This member joins the two uprights of a small folding lift mast and carries the foot of its lifting ram. Sizes are from the mast's middle and from the plane of the uprights' rear faces.

- Each upright offers a flat rear face from 306 to 346 mm out. A carriage runs ahead of that plane.
- When the mast folds, a chassis rim lies 50 mm behind the plane.
- A 10 mm seat plate lies on top. The ram's axis is 20 mm behind the plane, and an M12 socket screw (head 18 mm) holds the ram from below.
- The ram and its chains push down with 2.8 kN net at the middle.
- Two plates on the seat, 37 mm either side, add 3.9 kN each, downward.
- A hose clip needs an M4 thread on the rear, 126 mm right of the middle and 13 mm below the tie's mid-height.
- Outdoors; 120 a year.

The tie has to sit wholly behind the uprights, in the 50 mm left by the folded chassis. A 40 x 60 x 4 tube on edge fits there and puts its depth where the load bends it.

At the middle the moment is 1.4 kN × 305 mm plus 3.9 kN × 268 mm, about 1,470 N m. With the screw holes taken out, the section modulus is near 6,500 mm³. That gives about 225 MPa, which suits S355.

The tube is 610 mm long on its centre line, with a 60 degree mitre at each end. Its front face thus laps about 34 mm behind each upright for the weld.

The upper wall has a 13 mm hole for the ram's screw. The lower wall has a 20 mm hole, so the screw's head passes through and bears inside on the upper wall. The clip's M4 hole is in the rear wall.

The part in FreeCAD (millimetres):

```python
"""Ram tie.

It lies along z, from the right end of its centre line to the left; x is forward and y is down.
The mast's middle is at z = 305, and the plane of the uprights' rear faces at x = 20.
"""

import math
import FreeCAD as App
import Part
from FreeCAD import Vector

M12_HOLE = 13
MITRE_BREAK = 0.2
TIE_TUBE, TIE_MITRE, TIE_HALF = (40, 60, 4), 60, 305
SCREW_WAY_D = 20  # lets the ram's screw through the tie's lower wall
RAM_TIE_W = 691
HOSE_D = 12
HOSE_Y = -140
HOSE_CLIP_W = 678
NYLON_SCREW = 8


def rounded_rectangle(w, h, radius):
    """A face in XY, centred on the origin."""
    x, y = w / 2, h / 2
    a, b = x - radius, y - radius
    k = radius * math.sqrt(0.5)
    curves = [
        Part.LineSegment(Vector(-a, -y, 0), Vector(a, -y, 0)),
        Part.Arc(Vector(a, -y, 0), Vector(a + k, -b - k, 0), Vector(x, -b, 0)),
        Part.LineSegment(Vector(x, -b, 0), Vector(x, b, 0)),
        Part.Arc(Vector(x, b, 0), Vector(a + k, b + k, 0), Vector(a, y, 0)),
        Part.LineSegment(Vector(a, y, 0), Vector(-a, y, 0)),
        Part.Arc(Vector(-a, y, 0), Vector(-a - k, b + k, 0), Vector(-x, b, 0)),
        Part.LineSegment(Vector(-x, b, 0), Vector(-x, -b, 0)),
        Part.Arc(Vector(-x, -b, 0), Vector(-a - k, -b - k, 0), Vector(-a, -y, 0)),
    ]
    return Part.Face(Part.Wire([c.toShape() for c in curves]))


def tube_section(size):
    """A cold-formed tube: its outside corners have twice the wall as radius."""
    w, h, wall = size
    outside = rounded_rectangle(w, h, 2 * wall)
    inside = rounded_rectangle(w - 2 * wall, h - 2 * wall, wall)
    return outside.cut(inside).Faces[0]


def sawn_tube(size, length, start=0, end=0):
    """A tube along z; start and end are the mitres of its cuts."""
    w, h, _ = size
    section = tube_section(size).translated(Vector(0, 0, -w))
    tube = section.extrude(Vector(0, 0, length + 2 * w))
    rise_start = w * math.tan(math.radians(start))
    rise_end = w * math.tan(math.radians(end))
    between_cuts = Part.Face(Part.makePolygon([
        Vector(-w, -h, -rise_start),
        Vector(w, -h, rise_start),
        Vector(w, -h, length + rise_end),
        Vector(-w, -h, length - rise_end),
        Vector(-w, -h, -rise_start),
    ])).extrude(Vector(0, 2 * h, 0))
    return tube.common(between_cuts).Solids[0]


def cut_edges(part):
    """The edges of the sawn ends; only the edges along the tube are longer."""
    return [e for e in part.Edges if e.Length < TIE_HALF]


HOSE_HOLE = Vector(-TIE_TUBE[0] / 2, RAM_TIE_W - HOSE_CLIP_W, TIE_HALF + HOSE_Y + HOSE_D / 2 + NYLON_SCREW)

tie = sawn_tube(TIE_TUBE, 2 * TIE_HALF, start=-TIE_MITRE, end=TIE_MITRE)
tie = tie.makeFillet(MITRE_BREAK, cut_edges(tie))
tie = tie.cut(Part.makeCylinder(M12_HOLE / 2, 2 * TIE_TUBE[1], Vector(0, -TIE_TUBE[1], TIE_HALF), Vector(0, 1, 0)))
tie = tie.cut(Part.makeCylinder(SCREW_WAY_D / 2, 2 * TIE_TUBE[2], Vector(0, TIE_TUBE[1] / 2, TIE_HALF), Vector(0, -1, 0)))
tie = tie.cut(Part.makeCylinder(2, 2 * TIE_TUBE[2], HOSE_HOLE, Vector(1, 0, 0)))  # M4

result = tie
Part.show(result)
```
